Design the piece that turns a piston's stroke of 34.64 mm into 20 mm of travel at each of two gripper jaws. With the middle of its top as datum, the jaws have hooks between 3 and 15 mm from it and an outer slot face at 29 mm, measured squarely to faces that lean 30° from the stroke; the slots are 34 mm wide with 1 mm corners, and 19 mm at the neck. When closed, the jaws reach down only 15 mm from the datum, and the floor of a well, 100 x 36 mm with 10.5 mm corners, lies at 23.5 mm. Below it a hard 30 mm bore guides and seals the stem from 23.5 to 60.5 mm. The piston has a 30 mm seat at 108.5 mm, an M16 screw that enters 56.5 mm, and two 3 mm dowels, 22.5 mm apart and 4 mm proud. It pulls with 10.8 kN closed and 12.2 kN open, in grease, on 300 grippers a year.

Head and rod are one piece, so no joint lies between the jaws and the bearing. It is O1 tool steel, milled to a T, turned, induction hardened on head and rod, and ground.

Each slide is 33 mm wide on an 18 mm web and about 13.9 mm thick, with 0.03 mm of play on each face. Closed, only 15 mm of the 23 mm head is engaged. A friction of 0.08 gives 10,800 / (2 x 0.569) = 9,500 N on each slide, over 12 x 17.3 mm, or 46 MPa. Chamfers of 1 mm clear the slots' corners, and the grooves have 0.5 mm root radii.

The rod is 29.93 mm across. That leaves a ring 7 mm thick round the M16 thread, and 5.9 mm at the tapered end, enough for the dowel holes. The thread is 60 mm deep for the long screw. A relief of 29 mm diameter under the head lets the grinding wheel run out, and a tapered end passes the seals unharmed. The centre hole in the head's top has a 60° mouth, 5 mm across and 2.2 mm deep, that fits the grinder's centre; in a plain 90° mouth the centre would bear only on the 2.5 mm edge.

CAD program (build123d, mm):

```python
"""Wedge hook."""

from collections import namedtuple
from math import cos, radians, tan
from build123d import *

Tapped = namedtuple("Tapped", "d pitch core length depth")  # thread length, and depth of the core hole
SMALL_LEAD_IN = 0.3
THREAD_LEAD_IN = 0.2
DRILL_POINT = 140
DOWEL_FREE = 3.03
WEDGE_ANGLE = 30  # from the piston's axis
SEAL_LEAD_H, SEAL_LEAD_ANGLE = 3, 20  # at the rod's end
SEAL_LEAD_IN = SEAL_LEAD_H * tan(radians(SEAL_LEAD_ANGLE))
ROD_BORE, ROD_PLAY = 30, 0.07  # before anodising
FLOOR_T = 7
ROD_SEAT_Z = 19
DOWEL_X = 11.25
DOWEL_HOLE_DEPTH = 6
WEDGE_Z = 134.5  # above the gripper's base, when closed
WEDGE_L, WEDGE_W, WEDGE_H, WEB_W = 86, 33, 23, 18
CORE_FACE, HOOK_FACE, PUSH_FACE = 2.5, 15, 29
WEDGE_PLAY, WEDGE_CHAMFER, HOOK_ROOT_R = 0.03, 1, 0.5
ROD_END_Z = FLOOR_T + ROD_SEAT_Z
ROD_D, ROD_L = ROD_BORE - ROD_PLAY, WEDGE_Z - WEDGE_H - ROD_END_Z
ROD_THREAD = Tapped(16, 2, 14, 60, 66)  # the long screw draws the piston in against its closing springs
CENTRE_HOLE_D, CENTRE_HOLE_DEPTH, CENTRE_HOLE_MOUTH, CENTRE_HOLE_ANGLE = 2.5, 5, 5, 60  # for the grinder's 60° centre
ROD_RELIEF_D, ROD_RELIEF_W, ROD_RELIEF_RAMP, ROD_RELIEF_R = 29, 3, 1.5, 1  # run-out for the grinding wheel


def pair(x, y):
    return [(x, y), (-x, y)]


DOWELS = pair(DOWEL_X, 0)


def hole(*steps, lead=0.0, lead_angle=90, point=False):
    """A stepped hole down from the origin: (diameter, depth) for each step, a lead-in at its mouth, a drill's point at its end."""
    mouth = steps[0][0] / 2
    outline, top = [(0, 0)] + [(mouth + lead, 0)] * bool(lead), lead / tan(radians(lead_angle / 2))
    for d, depth in steps:
        if depth > top:
            outline += [(d / 2, -top), (d / 2, -depth)]
            top = depth
    outline.append((0, -top - point * outline[-1][0] / tan(radians(DRILL_POINT / 2))))
    return Solid.revolve(Face(Wire.make_polygon([(r, 0, z) for r, z in outline])), 360, Axis.Z)


def tapped(thread, blind=True):
    return hole((thread.d, thread.length), (thread.core, thread.depth), lead=THREAD_LEAD_IN, point=blind)


def sink(cutter, mouths, outward=(0, 0, 1)):
    """Takes the hole out of the piece at each mouth, in a face that looks outward."""
    with Locations(*[Plane(mouth, z_dir=outward) for mouth in mouths]):
        add(cutter, mode=Mode.SUBTRACT)


def level(points, z):
    return [(x, y, z) for x, y in points]


def slant_x(face, z):
    """Where a slanted face lies at the height z above the wedge's top."""
    return face / cos(radians(WEDGE_ANGLE)) - z * tan(radians(WEDGE_ANGLE))


def slant_band(inner, outer, low, high, plane):
    """The strip between two slanted faces."""
    with BuildSketch(plane) as band:
        Polygon(*[(slant_x(face, z), z) for face, z in ((inner, low), (outer, low), (outer, high), (inner, high))], align=None)
    return band.sketch


DOWN = (0, 0, -1)

push, hook = PUSH_FACE - WEDGE_PLAY, HOOK_FACE + WEDGE_PLAY
with BuildPart() as groove:
    extrude(slant_band(CORE_FACE, hook, -2 * WEDGE_H, WEDGE_H, Plane.XZ.offset(WEB_W / 2)), WEDGE_W)
    fillet(groove.edges().group_by(Axis.Y)[-1].filter_by(Axis.X, reverse=True), HOOK_ROOT_R)
with BuildPart() as wedge:
    # Roof-shaped head with blunt tips
    with BuildSketch(Plane.XZ):
        Trapezoid(2 * slant_x(push, -WEDGE_H), WEDGE_H, 90 - WEDGE_ANGLE, align=(Align.CENTER, Align.MAX))
        Rectangle(WEDGE_L, 2 * WEDGE_H, mode=Mode.INTERSECT)
    extrude(amount=WEDGE_W / 2, both=True)

    # Four grooves for the jaws' hooks leave the web, the two slides and the middle block
    for cutter in (groove.part, groove.part.mirror(Plane.YZ)):
        with PolarLocations(0, 2):
            add(cutter, mode=Mode.SUBTRACT)
    sides = wedge.edges().group_by(Axis.Y)
    chamfer((sides[0] + sides[-1]).filter_by(Axis.X, reverse=True).filter_by(Axis.Z, reverse=True), WEDGE_CHAMFER)

    # Piston rod, with a lead-in for its seal and a relief under the head
    with BuildSketch(Plane.XZ):
        with BuildLine():
            end, neck, relief = -WEDGE_H - ROD_L, ROD_RELIEF_D / 2, -WEDGE_H - ROD_RELIEF_W
            rod = Polyline((neck + ROD_RELIEF_R, -WEDGE_H), (0, -WEDGE_H), (0, end), (ROD_D / 2 - SEAL_LEAD_IN, end), (ROD_D / 2, end + SEAL_LEAD_H),
                           (ROD_D / 2, relief), (neck, relief + ROD_RELIEF_RAMP), (neck, -WEDGE_H - ROD_RELIEF_R))
            RadiusArc(rod @ 1, rod @ 0, ROD_RELIEF_R)
        make_face()
    revolve(axis=Axis.Z)
    sink(tapped(ROD_THREAD), [(0, 0, end)], DOWN)
    sink(hole((DOWEL_FREE, DOWEL_HOLE_DEPTH), lead=SMALL_LEAD_IN, point=True), level(DOWELS, end), DOWN)
    sink(hole((CENTRE_HOLE_D, CENTRE_HOLE_DEPTH), lead=(CENTRE_HOLE_MOUTH - CENTRE_HOLE_D) / 2, lead_angle=CENTRE_HOLE_ANGLE, point=True), [(0, 0, 0)])

result = wedge.part
```
